This part gives a robot arm a true seat on a welded frame. Datum: the arm's vertical axis, on top of the frame's head, with x across the robot.

- Below: the head, 500 × 430 × 12 mm, with a 200 mm cable hole and M12 threads at (±105, ±195) and (±220, ±80).
- Beside: frame ties end at x = ±250, with weld beads.
- Behind: a nut 87 mm across its corners, centred at (85, 270).
- Above: a flat sheet cover lies on the part, 25 mm over the head, with a 354 mm opening.
- The arm's foot: 350 mm across, eight M12 screws on a 312 mm circle, 7° either side of each diagonal, and two 10 mm dowels on that circle at y = 0. It wants a seat flat within 0.1 mm.

The arm can tilt or twist the seat with 2,300 N m. Sixty a year, indoors.

A welded head isn't flat to 0.1 mm, and milling the whole frame needs a large machine. A separate plate can be faced alone. It is laser cut from 25 mm S235, which fills the height under the cover, and zinc plated.

Screwed straight on to the head, the seat would be true only until the screws are tight. As a beam 430 mm wide on a span of 440 mm, the plate bends by 0.1 mm under 48 × 210,000 × 560,000 × 0.1 / 440³ = 6,600 N, and one M12 screw clamps with several times that. So the seat would take on the head's error, which is more than the 0.1 mm allowed. The plate is therefore shimmed as it is fitted. While it lies loose, the gap at each of the eight screws, 20 to 22 mm in from the edge, is measured with a feeler gauge and filled with slotted steel shims in steps of 0.05 mm. That leaves the screws less than 0.05 mm to close, and the seat is faced flat within the other 0.05 mm. Its flatness is then checked with the screws tight. The shims only fill gaps, so they don't lift the plate, and they have no set thickness to draw.

It is 484 mm wide, so 8 mm stays free for the weld beads on each side, and 430 mm long like the head. The 200 mm hole continues the cable way.

Only a 354 mm circle is faced, 1 mm deep. That leaves 24 mm for the foot's M12 threads. Tilting pulls the worst-placed screw with 4 × 2,300 / (8 × 0.312) = 3.7 kN, which is little for M12.

The eight screws to the head are countersunk, because the cover lies flat on them, and they stand outside the foot. Both dowel holes are reamed 13 mm deep from the seat.

CAD program (OpenSCAD, mm):

```openscad
// Deck plate.

$fn = 96;
eps = 0.01;

CLEAR_12 = 13.5;  // ISO 273 medium
CSK = 2.24;  // ISO 10642 head, in diameters

FOOT_D = 350;
FOOT_PCD = 312;
FOOT_BOLT = 12;
FOOT_BOLT_ANGLES = [for (a = [45, 135, 225, 315], b = [-7, 7]) a + b];
FOOT_DOWEL = 10;
FOOT_BOLTS = [for (a = FOOT_BOLT_ANGLES) FOOT_PCD / 2 * [cos(a), sin(a)]];
FOOT_DOWELS = [for (s = [-1, 1]) [s * FOOT_PCD / 2, 0]];
DECK_T = 25;
DECK_W = 500;
DECK_L = 430;
DECK_HOLE = 200;
DECK_SEAT = 1;
DECK_PLATE_W = DECK_W - 16;  // clear of the welds
DECK_BOLTS = [for (p = [[105, 195], [220, 80]], s = [-1, 1], t = [-1, 1]) [s * p.x, t * p.y]];

// Depth of the hole for half of a dowel 2.5 d long.
function dowel_hole(d) = 1.25 * d + 0.5;

module drill(d, z0, z1, places = [[0, 0]]) {
    for (p = places)
        translate([p.x, p.y, z0])
            cylinder(d = d, h = z1 - z0);
}

// Seats for ISO 10642 heads in a face at height z.
module countersink(bolt, z, places) {
    r = CSK * bolt / 2;
    for (p = places)
        translate([p.x, p.y, z - r])
            cylinder(r1 = 0, r2 = r + eps, h = r + eps);
}

// Block w by l with upright corners of radius r.
module slab(w, l, t, r) {
    linear_extrude(t)
        offset(r = r)
            square([w - 2 * r, l - 2 * r], center = true);
}

module tower_blank(w, t) {
    difference() {
        slab(w, DECK_L, t, r = 10);
        drill(DECK_HOLE, -eps, t + eps, $fn = 360);
    }
}

difference() {
    tower_blank(DECK_PLATE_W, DECK_T);
    drill(CLEAR_12, -eps, DECK_T + eps, DECK_BOLTS);  // at these screws, slotted shims fill the gaps to the head
    countersink(12, DECK_T, DECK_BOLTS);
    drill(FOOT_D + 4, DECK_T - DECK_SEAT, DECK_T + eps, $fn = 360);  // faced for the foot
    drill(FOOT_BOLT, -eps, DECK_T + eps, FOOT_BOLTS);
    drill(FOOT_DOWEL, DECK_T - DECK_SEAT - dowel_hole(FOOT_DOWEL), DECK_T + eps, FOOT_DOWELS);
}
```
